This housing keeps a pool robot's two motors and control board dry at 2 m depth, 20,000 a year. In mm from the floor midway between the axles (x right, y rearward, z up), a gearmotor 36 across and 99 long lies along x at y 107.4, z 53.5, with its face at x 65, an 18 pilot 3.5 long, four M3 holes on a 28 circle for screws with an O-ring under the head, 1.4 N m peak torque and an 8 × 18 × 5 shaft seal, 18.3 across its rubber case; a pump motor 42 across stands at x 0, y 81 from z 80 to 143, its 8 mm shaft leaving upward through two 8 × 16 × 5 seals. A strap under this motor is held by two 3.5 screws at x 0, y 50 and 112. A cover closes the underside at z 31 on an O-ring of 138 × 102, an M12 socket enters the roof at x −50, y 54, two M3 electrodes, screws with the same O-ring, stand at y 42, x 34 and 54, and an outlet tube of about 58 bore must be centred on the pump.

Two motors at right angles and one seal line lead to a box open at the bottom, with a tower for the pump. It is injection moulded in glass-filled PP, which takes up little water, with 3 mm walls and one slide for the gearmotor's end.

There, one straight 18.1 mm bore takes both the motor's pilot and the shaft seal, so the shaft runs central in its seal. Four screws at 14 mm radius hold the 1.4 N m with 25 N each. A rib from the roof steadies the motor's tail.

The tower ends in a seat for two lip seals in a row. Its bore is 16.0, the seals' nominal size: with rubber cases about 0.3 oversize, like the gearmotor seal's, they are squeezed by 0.3. In a bore of 15.8 they would be squeezed by 0.5 and could tear on the way in. Four ribs outside the tower centre the outlet tube, so the impeller keeps its gap.

At 2 m, 0.2 bar bends the flat roof to about 9 MPa, taken as a plain plate without the tower. The same pressure pushes the box onto its cover. Ten screw bosses round the flange hold the joint outside the O-ring.

CAD program (CadQuery, mm):

```python
"""Motor box."""

import math
import cadquery as cq

X, Z = cq.Vector(1, 0, 0), cq.Vector(0, 0, 1)
SIDES = (-1, 1)
RIB_DRAFT = 0.6
WALL = 3.0
BIG, MID, SMALL = 4.2, 3.5, 2.9
PILOT = {BIG: 3.3, MID: 2.75, SMALL: 2.3}
BOSS = {BIG: 9.0, MID: 7.5, SMALL: 6.4}
WHEELBASE, AXLE_Z = 250.0, 51.5
AXLE_Y = WHEELBASE / 2
MODULE = 1.5
GEAR_TEETH = 27
PINION_TEETH = 12
RING_TEETH = 48
PINION_OFF, GEAR_OFF = MODULE * (RING_TEETH - PINION_TEETH) / 2, MODULE * GEAR_TEETH
SHAFT_ANGLE = 45.0
MOTOR_ANGLE = 205.0
SEAL_D = 16.0
SEAL_W = 5.0
PUMP_Y = 81.0
TUBE_BORE = 55.6
COLLAR_Z = (234.0, 243.0)
COWL_WALL = 2.0
TUBE_TOP = COLLAR_Z[1] - COWL_WALL
TUBE_DRAFT = 0.55
PUMP_D = 42.0
PUMP_Z = (80.0, 143.0)
BOX_X = 69.0
BOX_Y = (30.0, 132.0)
BOX_Z = (31.0, 96.0)
BOX_R = 9.0
BOX_FLANGE = 4.5
BOX_MID, BOX_PITCH = sum(BOX_Y) / 2, 40.0
BOX_SCREWS = [((k - 1.5) * BOX_PITCH, y) for k in range(4) for y in (BOX_Y[0] - 6, BOX_Y[1] + 6)] + [(s * (BOX_X + 6), BOX_MID) for s in SIDES]
MOTOR_D = 36.0
MOTOR_FACE = 65.0
MOTOR_PCD = 28.0
MOTOR_SEAT = 69.6
MOTOR_PILOT, MOTOR_BORE, PILOT_LONG, CAN_D, SADDLE_X = 18.0, 18.1, 3.5, 35.4, -18.0
SEALED_HOLE = 3.2
ELECTRODE_Z = 98.0
ELECTRODES = [(34.0, 42.0), (54.0, 42.0)]
STRAP_SCREW = 31.0
SOCKET_AT, PANEL_THREAD = (-50.0, 54.0, BOX_Z[1]), 12.0


def tan(degrees):
    return math.tan(math.radians(degrees))


def polar(radius, degrees):
    """A step across the cross axes, in the YZ plane; the angle is about +x."""
    return cq.Vector(0, radius * math.cos(math.radians(degrees)), radius * math.sin(math.radians(degrees)))


SHAFT_AT = cq.Vector(0, AXLE_Y, AXLE_Z) + polar(PINION_OFF, SHAFT_ANGLE)
MOTOR_AT = SHAFT_AT + polar(GEAR_OFF, MOTOR_ANGLE)


def peg(d, at, way, long, draft=RIB_DRAFT):
    """A round boss, or the pin of a hole: d across at its root, narrowing along its way."""
    if draft:
        return cq.Solid.makeCone(d / 2, d / 2 - long * tan(draft), long, at, way)
    return cq.Solid.makeCylinder(d / 2, long, at, way)


def pilot(size, at, way, deep):
    """The cored hole in which a screw forms its thread."""
    return peg(PILOT[size] + 0.1, at, way, deep, 0.55)


def block(x, y, z, draft=RIB_DRAFT, r=0.0):
    """A rib, pad or pocket between the limits x and y: full size at its root z[0], narrowing towards z[1]."""
    root = cq.Plane(origin=(sum(x) / 2, sum(y) / 2, z[0]), xDir=(1, 0, 0), normal=(0, 0, 1 if z[1] > z[0] else -1))
    profile = cq.Sketch().rect(x[1] - x[0], y[1] - y[0])
    if r:
        profile = profile.vertices().fillet(r).reset()
    return cq.Workplane(root).placeSketch(profile).extrude(abs(z[1] - z[0]), taper=draft)


def about(middle, half):
    return middle - half, middle + half


def tube_bore(z):
    return TUBE_BORE + 2 * (TUBE_TOP - z) * tan(TUBE_DRAFT)


BOX_SEAL_X = MOTOR_FACE + PILOT_LONG + SEAL_W
MOTOR = MOTOR_AT + X * MOTOR_FACE
MOTOR_TAPS = [MOTOR + polar(MOTOR_PCD / 2, 45 + 90 * k) for k in range(4)]
TOWER_TOP = PUMP_Z[1] + WALL + 2 * SEAL_W
STRAP_SCREWS = [(0, PUMP_Y + s * STRAP_SCREW) for s in SIDES]


def box_outline(grow, z, draft=RIB_DRAFT):
    return block(about(0, BOX_X + grow), (BOX_Y[0] - grow, BOX_Y[1] + grow), z, draft, BOX_R + grow)


def box_body(inset):
    """The dry box with the pump motor's tower."""
    roof = BOX_Z[1] - inset
    tower = peg(PUMP_D + 1.4 + 2 * (WALL - inset), (0, PUMP_Y, roof), Z, PUMP_Z[1] + WALL - BOX_Z[1])
    return box_outline(-inset, (BOX_Z[0], roof)).union(tower)


def box_flange(z, lobes):
    flange = box_outline(BOX_FLANGE, (z, z + WALL), 0)
    for x, y in lobes:
        flange = flange.union(block(about(x, 5), about(y, 5), (z, z + WALL), 0, 4.5))
    return flange


def saddle(z):
    """A rib from the roof at z that steadies the tail of the gearmotor."""
    rib = block(about(SADDLE_X, 1.2), about(MOTOR_AT.y, 9), (z, MOTOR_AT.z + 15))
    return rib.cut(peg(CAN_D + 0.2, MOTOR_AT + X * (SADDLE_X - 2), X, 4, 0))


def make_motor_box():
    """The gearmotor is screwed to its end wall, where one straight bore takes both the motor's pilot and the shaft seal."""
    roof, under, seat = BOX_Z[1], BOX_Z[1] - WALL, MOTOR_SEAT - MOTOR_FACE
    body = box_body(0).union(box_flange(BOX_Z[0], BOX_SCREWS))
    for at in BOX_SCREWS:
        body = body.union(peg(BOSS[MID] + 0.2, (*at, BOX_Z[0]), Z, 13))
    for at in ELECTRODES:
        body = body.union(peg(8, (*at, roof), Z, ELECTRODE_Z - roof))
    body = (
        body.union(peg(SEAL_D + 6, (0, PUMP_Y, PUMP_Z[1] + WALL), Z, 2 * SEAL_W))
        .union(peg(MOTOR_PILOT + 4.2, MOTOR + X * 2, X, BOX_SEAL_X - MOTOR_FACE - 2))
        .union(peg(MOTOR_D - 1, MOTOR + X * 2, X, seat - 2))
    )
    # centre the outlet tube on the pump's axis
    rib = block((PUMP_D / 2 + 1.5, tube_bore(roof) / 2 - 0.1), about(0, 1.4), (roof, PUMP_Z[1]))
    for k in range(4):
        body = body.union(rib.rotate((0, 0, 0), (0, 0, 1), 45 + 90 * k).translate((0, PUMP_Y, 0)))

    body = body.cut(box_body(WALL))
    for at in MOTOR_TAPS[:2]:  # lands for the motor's face
        body = body.union(block((MOTOR_FACE, MOTOR_FACE + 2), about(at.y, 2.8), (under, MOTOR_AT.z - 13), 0))
    for at in STRAP_SCREWS:
        body = body.union(peg(BOSS[MID] + 0.4, (*at, under), -Z, under - PUMP_Z[0]))
    body = body.union(saddle(under))

    for at in STRAP_SCREWS:
        body = body.cut(pilot(MID, (*at, PUMP_Z[0]), Z, under - PUMP_Z[0]))
    for at in BOX_SCREWS:
        body = body.cut(pilot(MID, (*at, BOX_Z[0]), Z, 11))
    top = (0, PUMP_Y, TOWER_TOP)
    body = (
        body.cut(peg(SEAL_D, top, -Z, 2 * SEAL_W, 0))
        .cut(peg(SEAL_D + 1, top, -Z, 0.6, 45))
        .cut(peg(13.2, top, -Z, 2 * SEAL_W + WALL + 1, 0))
        .cut(peg(MOTOR_BORE, MOTOR, X, 10, 0))
        .cut(peg(MOTOR_PILOT + 1, MOTOR_AT + X * BOX_SEAL_X, -X, 0.5, 45))
    )
    for at in MOTOR_TAPS:
        body = body.cut(peg(SEALED_HOLE, at, X, seat, 0))
    body = body.cut(peg(PANEL_THREAD + 0.3, SOCKET_AT, -Z, WALL, 0))
    for at in ELECTRODES:
        body = body.cut(peg(SEALED_HOLE, (*at, under), Z, ELECTRODE_Z - under, 0))
    return body


result = make_motor_box()
```
